- Covers and clamps the place where a robot leg's cable forks on the outside of a drive.
- Datum: the drive's axis and the rear plane of its 100 mm barrel; z points toward the end cap, x outward through the fork, y across.
- A soft T-shaped boot, 10 mm thick, is shrunk and glued onto the cables and lies on the barrel at z = -31. Its run is 30 mm along z and 10 mm wide; its branch reaches y = +16.
- An 8 mm cable enters at the branch. A 6 mm lead leaves toward -z. Three 2.4 mm cores, side by side at 3.8 mm pitch, go on into the cap.
- The barrel has M3 threads at y = ±12.3, z = -9.5 and -44.5.
- The cap has a raised band 32 mm wide that stops 45.7 mm from the axis; this piece should finish it. Under this piece the cap runs on as a sloping land, 2.45 mm high at 46 mm from the axis and 0.85 mm at 50 mm, with an 11 mm notch for the cores.
- The torso passes 98 mm from the point on the axis at z = -79.
- Outdoors; the cable tugs as the leg swings. 60 a year.

One duct along the barrel holds all three cables. Its 32 mm width carries on the cap's band. Its outer face lies 62 mm from the axis, which leaves 2.3 mm over the boot. The boot's recess is 0.3 mm shallower than the boot, so the screws squeeze it, and a tug on the cable doesn't reach the cores. An 11 mm way takes the three cores, which are 10 mm wide together.

Four M3 x 10 screws use the barrel's threads. Their counterbores open to the sides and, at the lower pair, to the end.

The top is cut to a sphere of 97.4 mm radius, which stays clear of the torso at 98 mm.

ASA stands sunlight, and printing needs no tool for 60 a year. It is printed on its square end, so the bending across the duct, between the two screws of a pair, runs along the layers. Between the pairs, 35 mm apart, it pulls across them; there the side wall away from the branch, 10 mm wide and 13 mm high, carries it.

CAD program (FreeCAD, mm):

```python
"""Left harness hood.

z = 0 is the barrel's rear plane. CASE_FRONT, SHIELD_REAR, CAP_CROWN, BOOT_Z, DUCT_END and the two SCREW_Z are heights
from the drive's output face, the other way up: SHIELD_REAR less such a height gives z.
"""

import FreeCAD as App
import Part
from FreeCAD import Vector

LEFT, RIGHT = SIDES = (1, -1)
CLEAR = {3: 3.4, 4: 4.5, 5: 5.5, 6: 6.6}
HEAD_ROOM = {3: 6.2, 4: 7.6, 5: 9.5}
CASE_R = 50
CASE_FRONT = -4
STATOR_R = 44
SHIELD_REAR = -56
CAP_CROWN = -68
CAP_RIM = 3
CAP_BAND = 32
CAP_PLUG_ROOM = 10
CAP_WALL = 1.7
CAP_SWEEP = 97.4
HOOD_R, HOOD_L, HOOD_SEAM, HOOD_SCREW_Y, HOOD_SEAT = 60, 14, 46, 12.3, 53.5
HOOD_GRIP, HOOD_WAY = 9, 11  # HOOD_GRIP places the upper screws and the start of the cores' way; HOOD_WAY is that way's width
LEAD_D = 6
JACKET_SQUEEZE = 0.6
BOOT = (30, 16, 10)
BOOT_Z = -25
BOOT_CROTCH = 6
DUCT_TOP, DUCT_END, DUCT_SCREW_Z = 62, -8, -11.5  # the knee's hood runs on along the barrel, over that fork
THIGH_HALF = 27
KNEE_OUT = THIGH_HALF + CASE_FRONT  # knee output face

HOOD_SCREW_Z = SHIELD_REAR + HOOD_L - HOOD_GRIP / 2
CAP_H = SHIELD_REAR - CAP_CROWN


def dome(inset=0):
    """What a knee cap may fill; z = 0 lies on the end shield."""
    ball = Part.makeSphere(CAP_SWEEP - inset, Vector(0, 0, SHIELD_REAR - KNEE_OUT))
    return ball.rotated(Vector(0, 0, 0), Vector(0, 0, 1), 180)


def over_land(length, reach):
    """What lies over the cap's sealing land and down along the barrel."""
    land = [(0, CAP_RIM), (HOOD_SEAM - 1, CAP_RIM), (CASE_R, 1), (CASE_R, -length), (reach, -length), (reach, CAP_H), (0, CAP_H)]
    section = Part.Face(Part.makePolygon([Vector(-r, 0, z) for r, z in land + land[:1]]))
    return section.revolve(Vector(0, 0, 0), Vector(0, 0, 1), 360)


def core_way():
    """The cores' way round the barrel's rear edge and into the cap."""
    low = HOOD_GRIP - HOOD_L
    way = Part.makeBox(HOOD_R - 2, HOOD_WAY, CAP_PLUG_ROOM - low, Vector(0, -HOOD_WAY / 2, low))
    return way.common(dome(CAP_WALL))


def boot_room(s):
    """On a knee's barrel, seen from its cap; the branch points to the thigh's front."""
    middle = SHIELD_REAR - BOOT_Z
    top = CASE_R + BOOT[2] - JACKET_SQUEEZE / 2
    run, half = BOOT[0] / 2, BOOT[2] / 2
    edge = [(run, -half), (run, half), (half, half), (half, BOOT[1])]
    corners = edge + [(-x, y) for x, y in edge[::-1]]
    outline = Part.makePolygon([Vector(top, s * y, middle - s * x) for x, y in corners + corners[:1]])
    room = Part.Face(outline).extrude(Vector(-2 * BOOT[2], 0, 0))
    crotches = [
        e for e in room.Edges
        if abs(e.CenterOfMass.y - s * half) < 0.01 and abs(abs(e.CenterOfMass.z - middle) - half) < 0.01
    ]
    return room.makeFillet(BOOT_CROTCH, crotches)


def hood_screw_seats(z):
    """Two counterbores that are open to the hood's sides."""
    seats = []
    height = SHIELD_REAR - z
    sink = DUCT_TOP - HOOD_SEAT
    for s in SIDES:
        y = s * HOOD_SCREW_Y
        head = Part.makeCylinder(HEAD_ROOM[3] / 2, sink, Vector(HOOD_SEAT, y, height), Vector(1, 0, 0))
        shank = Part.makeCylinder(CLEAR[3] / 2, DUCT_TOP - STATOR_R, Vector(STATOR_R, y, height), Vector(1, 0, 0))
        side = Part.makeBox(sink, 6, HEAD_ROOM[3], Vector(HOOD_SEAT, min(y, y + 6 * s), height - HEAD_ROOM[3] / 2))
        seats += [head, shank, side]
    return seats


def harness_hood(s):
    """A duct along the knee's barrel. Its four screws clamp the boot, and so all three cables."""
    end = SHIELD_REAR - DUCT_END
    hood = Part.makeBox(DUCT_TOP - HOOD_SEAM, CAP_BAND, CAP_H - end, Vector(HOOD_SEAM, -CAP_BAND / 2, end))
    outer = [
        e for e in hood.Edges
        if abs(e.CenterOfMass.x - DUCT_TOP) < 0.01 and abs(abs(e.CenterOfMass.y) - CAP_BAND / 2) < 0.01
    ]
    hood = hood.makeFillet(2, outer)
    hood = hood.common(over_land(-end, DUCT_TOP + CAP_BAND))
    hood = hood.common(dome())

    cuts = [core_way(), boot_room(s)]

    # the knee's cores one way, the wheel lead the other
    middle = SHIELD_REAR - BOOT_Z
    cuts.append(Part.makeBox(HOOD_R, HOOD_WAY, BOOT_Z - SHIELD_REAR - 4, Vector(-2, -HOOD_WAY / 2, middle)))
    lead_way, lead_run = LEAD_D + 1, BOOT[0] + 10
    cuts.append(Part.makeBox(HOOD_R, lead_way, lead_run, Vector(-1.5, -lead_way / 2, middle - lead_run)))

    for z in (HOOD_SCREW_Z, DUCT_SCREW_Z):
        cuts += hood_screw_seats(z)

    # the seats at this end are open to it
    width = CAP_BAND - 2 * HOOD_SCREW_Y + HEAD_ROOM[3]
    for t in SIDES:
        corner = Vector(HOOD_SEAT, t * CAP_BAND / 2 - width / 2, end)
        cuts.append(Part.makeBox(BOOT[2], width, DUCT_END - DUCT_SCREW_Z, corner))

    for tool in cuts:
        hood = hood.cut(tool)
    return hood.removeSplitter()


result = harness_hood(LEFT)
Part.show(result)
```
